- What it does: closes the rear half of a drone's top band and the groove below it, and carries power button and compass.
- Datum: body axis; height zero at the seam between shell and collar.
- Collar: radius 40.7 mm, from 0 to 35.5. The groove runs on up it, with a half width of 14.5 to 15.2 mm, between sides raised to radius 43.2 mm, up to 15.5. A cap lies on top, flush at 38. Two M2 cap screws at radius 35.5 mm, 45° to each side of the rear, pass a 2 mm gap under the cap; there the collar's wall has notches 15° wide and 2 mm deep.
- Shell groove: bed radius 40.7 mm at the seam, 36.4 mm at -77; half width 14.4 mm at the seam, 10.6 mm at its rounded lower end, -75.6. From -13 down its bottom corners are filled at a slant, which leaves the bed a half width of 12.2 mm at -13 and 10 mm at -61. A slot 6.4 mm wide goes through its 1.4 mm wall from -37.1 to -32.
- Button at -61: M10 x 0.5 barrel 3.4 mm long, 12 mm square body behind, clamped from outside by a ring 13.6 mm across.
- Compass: 6 x 6 mm, bonded inside at -50. The groove's wall is open behind button and compass.
- Must come off for service. 120 a year.

The cover has to hold at top and middle, yet come off once the cap is loose. So it hooks in below and is trapped above.

Sintering in PA12 gives band, tongue, hook and seats as one piece. The hook, 6 mm wide, passes the shell's slot and drops 2 mm behind its wall; lifting the cover by 2.2 mm frees it. Two lugs, 2 mm thick, lie under the cap, and the cap's own screws pass through them. The cover therefore needs no screws of its own.

The band is 2.25 mm thick and keeps 0.15 mm from the collar. The tongue tapers with the groove, and its outer edges have a 1.4 mm chamfer.

At the button the wall is brought to 2 mm between two flat faces. That leaves 1.4 mm of the barrel for the clamping ring, which sits in a 14 mm recess. A small flat pad inside takes the compass.

The model, in CadQuery:

```python
"""Rear cover. Heights count from the ground on which the drone stands: the brief's zero, the seam, is at z = 277. The cover's outside faces -Y."""

import math
import cadquery as cq

SEAM_Z = 277  # seam between shell and collar
COLLAR_TOP = 312.5
TOP_Z = 315
COLLAR_R, NECK_R, COVER_R = 43.2, 40.7, 43.1
WAIST_R, WAIST_Z = 36.8, 163
GROOVE = COLLAR_R - NECK_R  # depth of the covers' bed
EYE_Z, EYE_SEAT, BEZEL_SEAT = 216, 36.6, 38.6
BEZEL_D = 13.6
BEZEL_THREAD = 10
HOOK_Z = 240
CAP_SCREW_R = 35.5
LUG_Z = 310.5
COMPASS_Z, COMPASS_SEAT, COMPASS_HALF = 227, 37, 3  # inside the rear cover, far from the motors' current


def polar(r, angle):
    return r * math.cos(math.radians(angle)), r * math.sin(math.radians(angle))


def block(xs, ys, zs):
    size = [abs(b - a) for a, b in (xs, ys, zs)]
    return cq.Workplane("XY").box(*size, centered=False).translate((min(xs), min(ys), min(zs)))


def rod(d, y, z, length):
    """A cylinder that runs outwards, along -Y."""
    return cq.Workplane("XZ", origin=(0, y, z)).circle(d / 2).extrude(length)


def both(half):
    return -half, half


def outline(points):
    """A polygon; a third number in a point rounds that corner."""
    corners = [p[:2] for p in points]
    sketch = cq.Sketch().polygon([*corners, corners[0]])
    for x, y, *r in points:
        if r:
            sketch = sketch.reset().vertices(cq.NearestToPointSelector((x, y, 0))).fillet(r[0])
    return sketch.reset()


def mirrored(points):
    """The whole of an outline that is given right of its middle."""
    return [*points, *[(-p[0], *p[1:]) for p in reversed(points) if p[0]]]


def sector(r0, r1, a0, a1, z):
    middle = (a0 + a1) / 2
    return (
        cq.Workplane("XY", origin=(0, 0, z))
        .moveTo(*polar(r0, a0))
        .lineTo(*polar(r1, a0))
        .threePointArc(polar(r1, middle), polar(r1, a1))
        .lineTo(*polar(r0, a1))
        .threePointArc(polar(r0, middle), polar(r0, a0))
        .close()
    )


def cone_r(z):
    return WAIST_R + (COLLAR_R - WAIST_R) * (z - WAIST_Z) / (SEAM_Z - WAIST_Z)


def is_outer_rim(edge):
    points = [edge.positionAt(t) for t in (0, 0.5, 1)]
    return edge.geomType() in ("ELLIPSE", "BSPLINE") and all(
        math.hypot(p.x, p.y) > min(cone_r(p.z), COVER_R) - 0.5 for p in points
    )


def cover():
    """Half of the cap's band with its long tongue."""
    tip_z, inner = 200, NECK_R + 0.15
    edge = [(8.7, 203.6, 8.9), (14, 295.3, 9), (31, 299.6, 30), (45, 305.8), (45, TOP_Z + 1)]
    profile = [
        (cone_r(tip_z) - GROOVE + 0.15, tip_z),
        (cone_r(tip_z) + 0.6, tip_z),
        (COVER_R, SEAM_Z + 4, 100),
        (COVER_R, TOP_Z, 0.8),
        (inner, TOP_Z),
        (inner, SEAM_Z),
    ]
    band = cq.Workplane("XZ").placeSketch(outline(profile)).revolve(360, (0, 0, 0), (0, 1, 0))
    tongue = cq.Workplane("XZ", origin=(0, 50, 0)).placeSketch(outline(mirrored(edge))).extrude(100)
    part = band.intersect(tongue)
    part = part.edges().filter(is_outer_rim).chamfer(1.4)
    part = part.intersect(block(both(50), (-50, -0.1), (tip_z - 10, TOP_Z + 10)))

    # lugs under the cap, hook, and seat of the round element
    for a in (225, 315):
        lug = (
            sector(32.3, inner + 0.5, a - 4.6, a + 4.6, LUG_Z)
            .pushPoints([polar(CAP_SCREW_R, a)])
            .circle(1.15)
            .extrude(COLLAR_TOP - LUG_Z)
        )
        part = part.union(lug)
    return (
        part.union(block(both(3), (-39.6, -35.2), (HOOK_Z, HOOK_Z + 2.5)))
        .union(block(both(3), (-36.7, -35.2), (HOOK_Z - 2, HOOK_Z)))
        .union(rod(12.8, -EYE_SEAT, EYE_Z, 2))
        .cut(rod(BEZEL_THREAD + 0.3, -30, EYE_Z, 15))
        .cut(rod(BEZEL_D + 0.4, -BEZEL_SEAT, EYE_Z, 5))
        .cut(rod(BEZEL_D - 1.4, -BEZEL_SEAT - 0.3, EYE_Z - 3.2, 5))  # crescent under the bezel
    )


compass_seat = block(
    both(COMPASS_HALF + 0.4),
    (-COMPASS_SEAT - 2, -COMPASS_SEAT),
    (COMPASS_Z - COMPASS_HALF - 0.4, COMPASS_Z + COMPASS_HALF + 0.4),
)  # seat of the compass

result = cover().union(compass_seat)
```
